- Datum: the inner end face of a motor's front flange, flat out to 64 mm diameter.
- A ball bearing sits in the flange, outer ring 35 mm, standing 0.15 mm proud of this face. The part holds that ring in against 100 N of axial push.
- The bearing's inner ring, 21.4 mm across, and a 20 mm shaft collar turn in the middle.
- The flange has three M3 threads, evenly spaced on a 45 mm circle, one at the top.
- A 37 mm rotor is already on the shaft when the screws are driven from its far end.
- The winding's end insulator begins 10.5 mm from the datum.
- 2,000 a year, indoors, inside the sealed motor.

A flat ring does this job, so I laser cut it from 2 mm S355, tumble off the burrs and zinc plate it.

The 30 mm bore overlaps the bearing's outer ring by 2.5 mm and clears the inner ring by more than 4 mm all round. Because the bearing stands proud, the plate touches it before it can touch the flange, so the screws' pull lands on the ring. Three 3.4 mm holes match the threads. Their 45 mm circle leaves a screw head just over 1 mm clear of the rotor, and a long key passes beside it.

The push is 33 N a screw on a lever of at most 7.5 mm. If only 10 mm of plate width works at each screw, that is under 40 MPa. Tightening bends the plate more: the screws can draw its rim down 0.15 mm, 9.5 mm out from the bearing's edge, before the flange stops it and takes a share of any further pull. That tilt of 0.016 makes 210,000 MPa x 0.016 x 1 mm / 15 mm, or about 220 MPa round the bore, and S355 yields at 355 MPa. The 54 mm outside leaves 2.8 mm of metal beyond each hole and stays on the flange's flat face.

The part in build123d (millimetres):

```python
"""Bearing retainer. Its face on the bearing is z = 0, 0.15 mm from the datum; Z points into the motor and Y up."""

import functools
import math
from build123d import *

CLEARANCE = {3: 3.4, 4: 4.5, 5: 5.5}
RETAINER_D, RETAINER_BORE, RETAINER_T, RETAINER_PCD = 54, 30, 2, 45
polar = lambda r, degrees: (r * math.cos(math.radians(degrees)), r * math.sin(math.radians(degrees)))
RETAINER_HOLES = [polar(RETAINER_PCD / 2, 90 + 120 * k) for k in range(3)]


@functools.cache
def make_bearing_retainer():
    with BuildPart() as retainer:
        with BuildSketch():
            Circle(RETAINER_D / 2)
            Circle(RETAINER_BORE / 2, mode=Mode.SUBTRACT)
            with Locations(*RETAINER_HOLES):
                Circle(CLEARANCE[3] / 2, mode=Mode.SUBTRACT)
        extrude(amount=RETAINER_T)
    return retainer.part


result = make_bearing_retainer()
```
